- The stationary body of a direct drive; it joins bearings and motor to a cast aluminium frame. Two of the three on each table ride about 0.7 m from its vertical axis, where mass costs torque.
- Datum: the frame's outer face. Behind it lie two bores in line, 200 mm from 0 to 26 deep and 180 mm from 113 to 130 deep.
- Bearings: in a steel sleeve, 152.09 across and up to 100 long, between 28 and 128 behind the datum; its bore is finished once it is pressed in. A ring 174 across clamps them from outside.
- The shaft is 112 across where it leaves at the inner end.
- Motor stator: 190 across and 54 long under a 214 flange, with six M5 screws on 202.
- A 2 mm sheet cap, 256 outside, closes the drive.
- Loads: 1.2 kN radial; 110 N m from the motor, and in one place 150 N m from a brake.
- Up to 40 K over room temperature. 36 a year.

Bearing seat and stator must share one axis, or the motor's air gap runs out. A single turned piece, cut from thick 6061 tube, gives that: once the sleeve is pressed in, its bore and the stator's are finished in one chucking.

It weighs 7.2 kg. In steel it would be 21 kg, and the extra 14 kg at 0.69 m would add 7 kg m² for each of the two outer drives. Aluminium grows more than the steel sleeve, but at 40 K the 152 mm seat opens by only 0.067 mm of its 0.09 mm grip. A lip of 114 mm bore stops the sleeve and clears the shaft by 1 mm.

Outside, the body steps from 180 to 200 mm with 0.04 mm of play, so it centres in both walls of the frame. Pressing in the sleeve, 6 mm thick around the bearings, swells the 180 mm step by about 0.05 mm and the 200 mm step by about 0.04 mm, which would use up that play. Both steps are therefore turned to size afterwards, on a mandrel in the finished bores. The larger step enters first and guides the nose into the inner wall. Six M8 screws on 232 mm run the full 66 mm through the drum, outside the stator's flange, so they can be reached with the motor in place. The rim is turned down to 251.6 mm for the cap.

The model, in CadQuery:

```python
"""Drive housing. z runs outward along its axis; the frame's outer face, the brief's datum, is at z = MOUNT_Z."""

import math
import cadquery as cq

PITCH = {4: 0.7, 5: 0.8}
CLEARANCE = {8: 9}
PILOT_PLAY = 0.04
EDGE = 0.5


def polar(radius, angle):
    return radius * math.cos(math.radians(angle)), radius * math.sin(math.radians(angle))


def circle(count, d, first=0):
    return [polar(d / 2, first + 360 * k / count) for k in range(count)]


def top(z):
    return cq.Workplane("XY", origin=(0, 0, z))


def radial(radius, z, angle):
    return cq.Workplane(cq.Plane((*polar(radius, angle), z), (0, 0, 1), (*polar(1, angle), 0)))


def tapped(body, face, spots, m, depth):
    """Cuts blind threads; each has three pitches of tap drill under it."""
    return (
        body.copyWorkplane(face).pushPoints(spots).hole(m, depth)
        .copyWorkplane(face).pushPoints(spots).hole(m - PITCH[m], depth + 3 * PITCH[m])
    )


DRUM_D = 256
MOUNT_Z = 170
SEAM_Z = 204
NOSE_Z = 38
SHOULDER_Z = 110
GLAND_Z = 140
BELL_Z = 236
NOSE_D = 180
BODY_D = 200
STATOR_D = 190
STATOR_Z = 182
CAP_T = 2
SLEEVE_D = 152
SLEEVE_Z = 42
MOUNT_AT = circle(6, 232)
STATOR_AT = circle(6, 202)
GLAND_AT = circle(6, 162)
CAP_ANGLES, CAP_SCREW_Z = (45, 135, 225, 315), 214

NOSE_R = (NOSE_D - PILOT_PLAY) / 2
BODY_R = (BODY_D - PILOT_PLAY) / 2
DRUM_R = DRUM_D / 2
BELL_R = (DRUM_D - 2 * CAP_T - 0.4) / 2
MOUTH_R = 114 / 2
SLEEVE_R = SLEEVE_D / 2
GLAND_R = 176 / 2
STATOR_R = STATOR_D / 2

# The half section, anticlockwise, with its outer corners chamfered
OUTSIDE = [
    (NOSE_R - EDGE, NOSE_Z), (NOSE_R, NOSE_Z + EDGE),
    (NOSE_R, SHOULDER_Z),
    (BODY_R - EDGE, SHOULDER_Z), (BODY_R, SHOULDER_Z + EDGE),
    (BODY_R, MOUNT_Z),
    (DRUM_R - EDGE, MOUNT_Z), (DRUM_R, MOUNT_Z + EDGE),
    (DRUM_R, SEAM_Z - EDGE), (DRUM_R - EDGE, SEAM_Z),
    (BELL_R, SEAM_Z),
    (BELL_R, BELL_Z - EDGE), (BELL_R - EDGE, BELL_Z),
]
INSIDE = [
    (STATOR_R + EDGE, BELL_Z), (STATOR_R, BELL_Z - EDGE),
    (STATOR_R, STATOR_Z - 2),
    (GLAND_R + EDGE, STATOR_Z - 2), (GLAND_R, STATOR_Z - 2 - EDGE),
    (GLAND_R, GLAND_Z),
    (SLEEVE_R + EDGE, GLAND_Z), (SLEEVE_R, GLAND_Z - EDGE),
    (SLEEVE_R, SLEEVE_Z),
    (MOUTH_R + EDGE, SLEEVE_Z), (MOUTH_R, SLEEVE_Z - EDGE),
    (MOUTH_R, NOSE_Z + EDGE), (MOUTH_R + EDGE, NOSE_Z),
]

housing = cq.Workplane("XZ").polyline(OUTSIDE + INSIDE).close().revolve(360, (0, 0), (0, 1))

housing = housing.copyWorkplane(top(BELL_Z)).pushPoints(MOUNT_AT).hole(CLEARANCE[8], BELL_Z - MOUNT_Z)
housing = tapped(housing, top(BELL_Z), STATOR_AT, 5, 15)
housing = tapped(housing, top(GLAND_Z), GLAND_AT, 5, 14)
for angle in CAP_ANGLES:
    housing = tapped(housing, radial(DRUM_D / 2 - CAP_T, CAP_SCREW_Z, angle), [(0, 0)], 4, 10)

result = housing
```
